Two cams on a shaft trip the limit switches, and a fitter must be able to turn each one to a new setting by hand. This part fixes a cam's angle on the shaft. There are two per valve, 6,000 a year.

The shaft is 11.96 mm in diameter with two flats 10.4 mm apart, and the part rests against a 15 mm shoulder or a circlip. The cam's underside has a socket of 60 V-shaped splines between radii of 8.45 and 9.05 mm, 2.5 mm deep. A spring holds the cam down on your part. To reset it, the fitter pushes the cam away by at most 3 mm, turns it and lets go. The cam's underside must lie 2 mm from the shoulder. A switch roller runs on the cam's edge, 10.5 mm from the axis at its lowest, and must never touch your part. The torque is only that of the switch lever.

Sixty fine splines would be slow to cut but cost nothing extra in a mould, so the carrier is injection moulded in acetal, which also lets the cam slide on and off without sticking.

It is a 2 mm disc with a splined ring on top. The disc is 20 mm across, 0.5 mm inside the cam's lowest edge, so the roller can't reach it. The splines lie between radii of 8.3 and 8.9 mm, 0.15 mm clear of the socket, and give steps of 360 / 60 = 6 degrees. They stand 2.3 mm high: 0.2 mm short of the socket's floor, so the cam seats on the disc, and free again before the 3 mm of lift is used up.

The bore has the shaft's two flats, which carry the torque. Its round part is 11.87 mm, 0.09 mm under the shaft, so the carrier grips and doesn't rattle.

CAD program (FreeCAD, mm):

```python
"""Cam carrier."""

import FreeCAD as App
import Part
from FreeCAD import Vector
from math import cos, radians, sin

SHAFT_R = 6
SHAFT_FLATS = 10.4
CARRIER_T = 2
SPLINE_H = 2.5
SPLINES = 60
SHAFT_PLAY = 0.02


def polar(radius, angle):
    return radius * cos(radians(angle)), radius * sin(radians(angle))


points = [
    Vector(*polar(8.3 + 0.6 * (k % 2), 180 * k / SPLINES), CARRIER_T)
    for k in range(2 * SPLINES)
]
splines = Part.Face(Part.makePolygon(points + [points[0]])).extrude(
    Vector(0, 0, SPLINE_H - 0.2)
)

shaft = Part.makeCylinder(SHAFT_R - SHAFT_PLAY - 0.045, CARRIER_T + SPLINE_H).common(
    Part.makeBox(20, SHAFT_FLATS, CARRIER_T + SPLINE_H, Vector(-10, -SHAFT_FLATS / 2, 0))
)

carrier = Part.makeCylinder(10, CARRIER_T).fuse(splines).cut(shaft).removeSplitter()

result = carrier
Part.show(result)
```
